A servo motor at a robot's elbow drives the twist shaft through one pair of spur gears. Design the large gear, on the shaft. The pinion's teeth are yours to choose with it.

The motor's axis lies 66 mm from the shaft, and both gears have module 1.5. The motor gives 3.2 N m rated and 4,500 rpm at most. The shaft must reach 2,160 rpm, carry 4.6 N m rated before losses, and stand 11.4 N m at peak, reversing. It is 15 mm across, with a key 5 wide and 16 long, and the gear is clamped between a spacer and a shoulder 18 mm apart.

At assembly another drive's pinion, 40.5 across its tips and also 66 from the shaft, has to slide past the gear's rim. The gear runs in grease. 800 a year.

66 mm centres at module 1.5 make 88 teeth for the pair. The other pinion comes within 66 − 20.25 = 45.75 of the shaft. With 58 teeth the tip radius is 45 and it slides past with 0.75; with 59 it would touch. So the gear has 58 teeth and the pinion 30.

That ratio of 1.93 turns the motor at 4,180 rpm and gives the shaft 6.2 N m rated before losses, more than it needs.

The gear fills the 18 mm between spacer and shoulder, so it is a plain disc without a hub. At peak its teeth carry only 11.4 / 0.0435 = 260 N. 16MnCr5, hobbed and case-hardened, is there for wear. The bore is ground 0.04 over 15 and slides onto the shaft. Its broached keyway runs right through.

CAD program (build123d, mm):

```python
"""T wheel."""

import math
from typing import NamedTuple
from build123d import *

X, Y, Z, ORIGIN = Vector(1, 0, 0), Vector(0, 1, 0), Vector(0, 0, 1), Vector(0, 0, 0)
CUT = Mode.SUBTRACT
KEYS = {5: (5, 3, 2.3), 6: (6, 3.5, 2.8), 8: (5, 3.1, 2), 10: (8, 5, 3.3)}  # DIN 6885 by width: height, depth in shaft and in hub; 8 is the low form, for tubes
SHAFT_KEY = 5
TUBE_KEY = 8
PRESS = 0.01
SLIP = 0.04  # of a keyed gear's bore over its size
LEAD_IN = 0.5
TOOTH_LEAD_IN = 1


class Gear(NamedTuple):
    module: float
    teeth: int
    width: float
    bore: float
    play: float = 0  # of the ground bore over its size
    key: int = 0


def spot(place, *point):
    return (place * Pos(Vector(*point))).position


def heading(place, way):
    return spot(place, way) - place.position


CENTRE_GEAR = Gear(2, 96, 20, 84)
WHEELS = {"R": Gear(1.5, 68, 16, 48, SLIP, TUBE_KEY), "B": Gear(1.5, 63, 18, 30, SLIP, TUBE_KEY), "T": Gear(1.5, 58, 18, 15, SLIP, SHAFT_KEY)}
CHEEK_GEAR, IDLER_GEAR = Gear(1.5, 34, 16, 15, SLIP, SHAFT_KEY), Gear(1.5, 34, 16, 28, -PRESS)
SHIM_T = 2
BACKLASH = 0.03
BEARINGS = {"6002": (15, 32, 9), "6010": (50, 80, 16), "6806": (30, 42, 7), "6810": (50, 65, 7), "6902": (15, 28, 7), "6906": (30, 47, 9)}
WIDE = {size: width for size, (_, _, width) in BEARINGS.items()}
PLATE_BOSS_X = 132
R_HUB_END = 208
WHEEL_X = {"T": PLATE_BOSS_X + SHIM_T, "B": 161, "R": 182}  # the rear face of each spur pair
SIDE_BEARING_Y = 55
SIDE_CLIP_Y = SIDE_BEARING_Y + WIDE["6002"]
CHEEK_HUB_Y = SIDE_CLIP_Y + SHIM_T
CHEEK_GEAR_Y = 74


def outline(plane, corners, r=0):
    """A polygon with rounded corners; a corner's third number is its own radius."""
    with BuildSketch(plane) as sketch:
        Polygon(*[tuple(corner[:2]) for corner in corners], align=None)
        for corner in corners:
            if radius := corner[2] if len(corner) > 2 else r:
                fillet(sketch.vertices().sort_by_distance((*corner[:2], 0))[0], radius)
    return sketch.sketch


def box(u0, u1, v0, v1):
    return [(u0, v0), (u1, v0), (u1, v1), (u0, v1)]


def across(axis, at):
    """The sketch plane across an axis: (y, z) across x, (x, z) across y, (x, y) across z."""
    return Plane.YZ.offset(at) if axis == X else Plane.XZ.offset(-at) if axis == Y else Plane.XY.offset(at)


def prism(axis, corners, start, end, r=0, edge=0, taper=0, mode=Mode.ADD, place=Location()):
    """Extrudes an outline along an axis; edge rounds its far rim."""
    way = axis * math.copysign(1, end - start)
    with BuildPart() as feature:
        face = outline(across(axis, start), corners, r).face()
        extrude(face if face.normal_at().dot(way) > 0 else -face, abs(end - start), taper=taper)
        if edge:
            fillet(feature.faces().sort_by(Axis(ORIGIN, way))[-1].edges(), edge)
    add(place * feature.part, mode=mode)


def turned(profile, place=Location(), mode=Mode.ADD):
    """Revolves a profile of (radius, z) about the place's z."""
    revolve(place * outline(Plane.XZ, profile), Axis(place.position, heading(place, Z)), mode=mode)


def flank(module, teeth, radius, backlash=BACKLASH):
    """Half the angle of a 20 degree involute tooth at a radius."""
    pitch, pressure = module * teeth / 2, math.radians(20)
    here = math.acos(min(1, pitch * math.cos(pressure) / radius))
    return (math.pi / 2 - backlash) / teeth + math.tan(pressure) - pressure - math.tan(here) + here


def tip_d(gear):
    return gear.module * (gear.teeth + 2)


def tooth_gaps(gear, start=0):
    pitch = gear.module * gear.teeth / 2
    root, top = pitch - 1.25 * gear.module, pitch + 1.2 * gear.module
    low = max(root, pitch * math.cos(math.radians(20)))

    def point(side, radius):
        angle = side * (math.pi / gear.teeth - flank(gear.module, gear.teeth, radius))
        return radius * math.cos(angle), radius * math.sin(angle)

    with BuildSketch(mode=Mode.PRIVATE) as gap:
        with BuildLine():
            for side in (-1, 1):
                ThreePointArc(*(point(side, r) for r in (low, pitch, top)))
                if low > root:
                    Line(point(side, root), point(side, low))
            for r in (root, top):
                Line(point(-1, r), point(1, r))
        make_face()
    with BuildSketch(Plane.XY.offset(start)) as gaps, PolarLocations(0, gear.teeth, 180 / gear.teeth):
        add(gap.sketch)
    extrude(gaps.sketch, gear.width, mode=CUT)


def hub_keyway(d, start, end, width):
    prism(Z, box(0, d / 2 + KEYS[width][2], -width / 2, width / 2), start, end, mode=CUT)


def stepped(outside, inside=(), edge=LEAD_IN):
    """The profile of a shaft from its steps (diameter, from, to), with its ends and the mouths of its bore chamfered."""
    def line(steps, lead):
        points = [(d / 2, z) for d, *ends in steps for z in ends]
        (r0, z0), (r1, z1) = points[0], points[-1]
        return [(r0 + lead, z0), (r0, z0 + abs(lead)), *points[1:-1], (r1, z1 - abs(lead)), (r1 + lead, z1)]

    hole = line(inside, LEAD_IN) if inside else [(0, outside[0][1]), (0, outside[-1][2])]
    return [*line(outside, -edge), *reversed(hole)]


def in_line(start, *steps):
    """Steps that follow each other, each given by its diameter and its end."""
    return [(d, low, high) for low, (d, high) in zip([start, *(z for _, z in steps)], steps)]


GEARS = {  # teeth from z = 0, and the hub: diameter, from, to
    "Centre gear": (CENTRE_GEAR, []),
    "R wheel": (WHEELS["R"], [(62, WHEELS["R"].width, R_HUB_END - WHEEL_X["R"])]),
    "B wheel": (WHEELS["B"], []),
    "T wheel": (WHEELS["T"], []),
    "Cheek gear": (CHEEK_GEAR, [(26, CHEEK_HUB_Y - CHEEK_GEAR_Y, 0)]),
    "Idler gear": (IDLER_GEAR, []),
}


def blank_steps(name):
    gear, hub = GEARS[name]
    outside, hole = sorted([(tip_d(gear), 0, gear.width), *hub], key=lambda step: step[1]), gear.bore + gear.play
    if gear is IDLER_GEAR:  # a rib stands between its two bearings
        return outside, in_line(0, (hole, WIDE["6902"]), (25, WIDE["6902"] + SHIM_T), (hole, gear.width))
    return outside, [(hole, outside[0][1], outside[-1][2])]


def line(name, start, finish, cable, length, *points):
    """One cable or hose between two ends."""
    return {"name": name, "ends": {"a": start, "b": finish}, "runs": [["a", length, *points, "b"]], "cables": [cable]}


name = "T wheel"

gear, (outside, inside) = GEARS[name][0], blank_steps(name)
with BuildPart() as piece:
    turned(stepped(outside, inside, TOOTH_LEAD_IN))
    tooth_gaps(gear)
    if gear.key:
        hub_keyway(gear.bore, *inside[0][1:], gear.key)

result = piece.part
```
